A boat's propeller shaft pushes and pulls on one ball bearing, 62 mm outside, and this cross-piece carries that force to two upright steel cheeks whose inner faces stand 260 mm apart, with the shaft midway between them. The bearing sits ahead of the piece in a flanged housing 120 mm across, held by four M8 screws on a 98 mm circle through a flange 12 mm thick; the piece closes the open end of that housing and lets the shaft's 38 mm collar turn freely through it. Thrust reaches 6.5 kN, and ahead it pulls the housing away from the piece. It works in a damp, salty bilge, and 6 are needed a year.

This is a short beam with a hole in its middle. I cut it from 15 mm plate of 316, 260 x 128 mm, and weld its ends to the cheeks.

The cheeks are only 8 mm thick and bend too easily to hold the ends fixed, so I reckon the ends as hinged. With 6.5 kN in the middle, the moment is 6,500 N x 260 mm / 4 = 422 N m. Through the bore 74 mm of plate remain, a modulus of 2,775 mm3, so the stress is 152 MPa. 316 yields at about 205 MPa, which leaves a factor of 1.3.

The bore is 54 mm. That clears the turning collar by 8 mm all round, yet leaves a ledge 4 mm wide behind the bearing's outer ring, which takes the thrust when the boat goes astern. Ahead, the four screws pull with 1.6 kN each. A 25 mm screw through the 12 mm flange reaches 13 mm into the plate, so 15 mm also gives a full thread. The bore is laser-cut, and the M8 holes are drilled and tapped. After welding, the frame is passivated against the salt.

CAD program (FreeCAD, mm):

```python
"""Thrust web. Stands square to the shaft, and closes the bearing's housing."""

import math
import FreeCAD as App
import Part
from FreeCAD import Vector


def ring(d, count, first=0):
    return [(d / 2 * math.cos(a), d / 2 * math.sin(a)) for k in range(count) for a in [math.radians(first + 360 * k / count)]]


THRUST_WEB = (260, 128, 15)
HOUSING_BOLTS = ring(98, 4, 45)

length, width, thickness = THRUST_WEB
web = Part.makeBox(length, width, thickness, Vector(-length / 2, -width / 2, 0))
corners = [e for e in web.Edges if abs(e.CenterOfMass.z - thickness / 2) < 1e-6 and abs(e.Length - thickness) < 1e-6]
web = web.makeFillet(3, corners)

holes = [Part.makeCylinder(27, thickness)]
for x, y in HOUSING_BOLTS:
    holes.append(Part.makeCylinder(4, thickness, Vector(x, y, 0)))
web = web.cut(holes)

result = web
Part.show(result)
```
